A robot's wrist is a metal box with a circuit board and plugs inside. We reach them through an opening in its side, which needs a cover.

From the wrist's axis, the opening runs from 38 mm behind to 29.5 ahead, and 22 above and below. The flat wall round it extends from 46 behind to 33 ahead, and from 32 below to 40 above. Another plate is bolted on in front of the box, so the cover must not pass the 33 mm line. The wall has M3 threads at 36 behind and 16 ahead, each 27 above and below the axis. These threads run right through the wall into the box.

It must keep out water jets, stand knocks against furniture, and come off for repairs with one small key. Required: 40 a year.

Nothing here asks for a formed cover: the wall is flat and the electronics lie inside. A flat plate, laser-cut from 2 mm 6061, is the cheapest piece that takes a knock.

It measures 77 × 64 mm with 5 mm corners. Above and below it overlaps the opening by 10 mm, and the M3 threads lie in the middle of these lands. Behind it overlaps by 6. In front only 3.5 mm are left before the neighbouring plate, and the cover uses them all, ending at the 33 mm line.

That narrow land has no room for a gasket groove, so the plate is bedded in a sealant that stays soft. It fills the joint at any width and still lets the lid come off. Four 3.4 mm holes clear the screws. They also let the cover shift by 0.2 mm, so it is pushed back while the screws are tightened, or it could pass the 33 mm line.

The threads open into the box, and water could follow them past the sealant under the plate. The screws therefore go in with a low-strength thread locker that also seals, which the small key can still break loose.

The model, in build123d:

```python
"""Wrist lid. The origin lies on the wrist's axis, at the wall's face: x runs up, y ahead and z outward."""

import math
from build123d import *

CLEAR = {2: 2.4, 2.5: 2.9, 3: 3.4, 4: 4.5, 5: 5.5, 6: 6.6, 8: 9}
WRIST_LID_SCREWS = [(f, v) for f in (-36, 16) for v in (-27, 27)]
LID_T = 2
TOP = Plane.XY
CENTRE = ((0, 0),)
CUT = Mode.SUBTRACT


def rect(u0, u1, v0, v1, r=0, grow=0):
    return [(u, v, r) for u, v in ((u0 - grow, v0 - grow), (u1 + grow, v0 - grow), (u1 + grow, v1 + grow), (u0 - grow, v1 + grow))]


def outline(corners):
    """A sketch through corners (u, v), or (u, v, radius) where they are rounded."""
    points, ends = [Vector(*c[:2]) for c in corners], []
    for k, (corner, p) in enumerate(zip(corners, points)):
        r = corner[2] if len(corner) > 2 else 0
        back, on = (points[k - 1] - p).normalized(), (points[(k + 1) % len(points)] - p).normalized()
        half = math.radians(back.get_angle(on)) / 2
        ends.append((p + back * r / math.tan(half), p + (back + on).normalized() * (r / math.sin(half) - r), p + on * r / math.tan(half)) if r else (p,))
    with BuildSketch() as sketch:
        with BuildLine():
            for last, this in zip(ends[-1:] + ends, ends):
                if (last[-1] - this[0]).length > 1e-6:
                    Line(last[-1], this[0])
                if len(this) > 1:
                    ThreePointArc(*this)
        make_face()
    return sketch.sketch


def pad(shape, a, b, on=TOP, mode=Mode.ADD):
    sketch = outline(shape) if isinstance(shape, list) else shape
    extrude(on.offset(a) * sketch, amount=b - a, dir=on.z_dir, mode=mode)


def boss(d, a, b, at=CENTRE, on=TOP, mode=Mode.ADD):
    with Locations(*[Location(on) * Pos(u, v, (a + b) / 2) for u, v in at]):
        Cylinder(d / 2, abs(b - a), mode=mode)


def bore(d, a, b, at=CENTRE, on=TOP):
    boss(d, a, b, at, on, CUT)


with BuildPart() as lid:
    pad(rect(-32, 32, -44, 33, 5), 0, LID_T)
    bore(CLEAR[3], 0, LID_T, [(v, f) for f, v in WRIST_LID_SCREWS])

result = lid.part
```
